- Job: join a bought swivel caster to the nose of a swinging steel arm under a small transport robot.
- Datum: the caster's swivel axis, at the pad's underside.
- Caster: 60 x 60 mm plate, four M6 screws on a 46 mm square, put in from below and reaching 7 mm into the pad. The wheel trails 20 mm, in any direction.
- Arm: 10 mm steel plate on edge, running fore and aft, its middle 11 mm outboard of the axis. It ends 15 mm forward of the axis. A tenon 20 mm long and 7 mm deep points down from it.
- A rubber stop, 20 mm across, lands on top at 5 mm forward and 18 mm inboard when the arm swings up.
- Load: 380 N static, with shocks from sills.
- Indoor floors, wet cleaning. 80 a year.

A flat plate does all of this, so I laser cut it from mild steel, which welds straight to the arm. It is 68 mm square with 5 mm corners: 4 mm beyond the caster's plate all round, and wide enough for the rubber stop to land wholly on metal.

Thickness comes from the threads. At 8 mm, the M6 screws get 7 mm of thread and still end below the top face, clear of the stop. Strength follows easily. With the wheel trailing inward, 380 N acts 26 mm from the arm's face: 9.9 Nm. The arm ends 19 mm short of the pad's front edge, so I count only the 29 mm of plate that lies under it beside the tenon's slot: about 32 MPa.

A slot of 20.2 x 10.2 mm, 11 mm off centre, takes the tenon and sets the pad's place before welding. The holes are tapped after welding, then the pad is powder coated with the threads masked.

The model, in build123d:

```python
"""Caster pad. Under the nose of a rocker, whose tenon places it."""

from build123d import *

SLOT_PLAY = 0.2
CASTER_Y = 146
CASTER_PITCH = 46
PAD = 68
PAD_T = 8
PAD_TENON = 20
ROCKER_IN = 152
ROCKER_T = 10
CUT = Mode.SUBTRACT
SIDES = (1, -1)


def grid(along, across, at=(0, 0)):
    """The corners of a rectangle; two points if one side is 0."""
    return list(dict.fromkeys((at[0] + i * along / 2, at[1] + j * across / 2) for i in SIDES for j in SIDES))


def discs(points, d, plane=Plane.XY):
    with BuildSketch(plane) as sketch:
        with Locations(*points):
            Circle(d / 2)
    return sketch.sketch


def panes(points, length, width, radius=0, plane=Plane.XY):
    with BuildSketch(plane) as sketch:
        with Locations(*points):
            RectangleRounded(length, width, radius) if radius else Rectangle(length, width)
    return sketch.sketch


with BuildPart() as pad:
    extrude(panes([(0, 0)], PAD, PAD, 5), amount=PAD_T)
    extrude(panes([(0, ROCKER_IN + ROCKER_T / 2 - CASTER_Y)], PAD_TENON + SLOT_PLAY, ROCKER_T + SLOT_PLAY), amount=PAD_T, mode=CUT)
    extrude(discs(grid(CASTER_PITCH, CASTER_PITCH), 6), amount=PAD_T, mode=CUT)

result = pad.part
```
